A light three-wheeled toy rolls on one free wheel at the bow. It isn't steered or driven.

Measured from the wheel's middle plane and axis:
- The axis stands 14 mm above the floor.
- Two chassis cheeks carry it, from 3.9 to 5.4 mm either side of the middle plane. Their seats are 2.7 mm in bore. The wheel and its bearing parts drop in from above, then slide 2.7 mm forward.
- The opening in the chassis floor is 6.4 mm wide. A rib passes 15.5 mm above the axis.
- Outside each cheek, from 5.6 to 7 mm from the middle plane, a ledge lies 1.35 mm below the axis. It holds the wheel up when the car is lifted, as the seats are open below.
- Ribs stand 2.2 mm in front of the axis and, once the hull is on, 2.2 mm behind it, out to 7.3 mm from the middle plane. Otherwise the space outside the cheeks is free to 9 mm.

A hand on the bow can load the wheel with 15 N. It turns at about 220 rpm on dry floors, indoors or out. A child fits it without tools. Cost matters, so one piece is better than several. We need 100,000 a year, from tools without side cores.

With 15 N at most and a slow, light duty, the wheel can carry its own axle. I mould both as one ABS piece, which saves a steel pin and an assembly step.

The axis height fixes the diameter at 28 mm. A 5 mm tread leaves 0.7 mm a side in the floor opening. The tool parts round the middle of the tread, which falls away slightly to both sides. Rounded edges suit small hands. A 1.1 mm web joins rim and hub.

The stub pins are 2.5 mm, for 0.2 mm play in the seats. Each takes 7.5 N about 1.05 mm from the hub: 7.9 N mm over 1.53 mm³ is 5 MPa, well within ABS. They reach 7.5 mm from the middle, past the cheeks and over the ledges, and have tapered ends. The hub's faces stand at 3.6 mm, which leaves about 0.3 mm of end play on each side.

CAD program (build123d, mm):

```python
"""Nose wheel, drawn lying flat: its axis is Z, and its middle plane is z = 0."""

from math import radians, tan
from build123d import *

wall = 1.1
round_draft = 0.8
wheel_d, wheel_width, wheel_rim = 28, 5, 1.6
stub_d, stub_reach, nose_hub_d, nose_hub_reach = 2.5, 7.5, 3.8, 3.6


def slope(angle):
    return tan(radians(angle))


def turned(profile, at=(0, 0)):
    """A round feature about a vertical axis, from (diameter, z) pairs."""
    with BuildPart() as feature:
        with BuildSketch(Plane.XZ):
            with BuildLine():
                Polyline((0, profile[0][1]), *[(d / 2, z) for d, z in profile], (0, profile[-1][1]), close=True)
            make_face()
        revolve(axis=Axis.Z)
    return feature.part.moved(Location(at))


def opened(d, length):
    """A diameter after a length of draft."""
    return d + 2 * length * slope(round_draft)


def wheel_section():
    """Rim and web of a wheel; the tread falls away from the parting in its middle."""
    radius, half = wheel_d / 2, wheel_width / 2
    inner = radius - wheel_rim
    with BuildSketch(Plane.XZ) as section:
        with BuildLine():
            Polyline((radius, 0), (radius - 0.05, half), (inner + 0.1, half), (inner, wall / 2), (stub_d / 2, wall / 2), (stub_d / 2, 0))
            mirror(about=Plane.XZ)
        make_face()
        fillet([v for v in section.vertices() if v.X > radius - 0.1 and abs(v.Y) > 1], 0.8)
    return section.sketch


half = [(opened(nose_hub_d, nose_hub_reach), 0), (nose_hub_d, nose_hub_reach), (stub_d, nose_hub_reach), (stub_d, stub_reach - 0.5), (stub_d - 1, stub_reach)]
with BuildPart() as wheel:
    revolve(wheel_section(), Axis.Z)
    add(turned([(d, -z) for d, z in half[:0:-1]] + half))

result = wheel.part
```
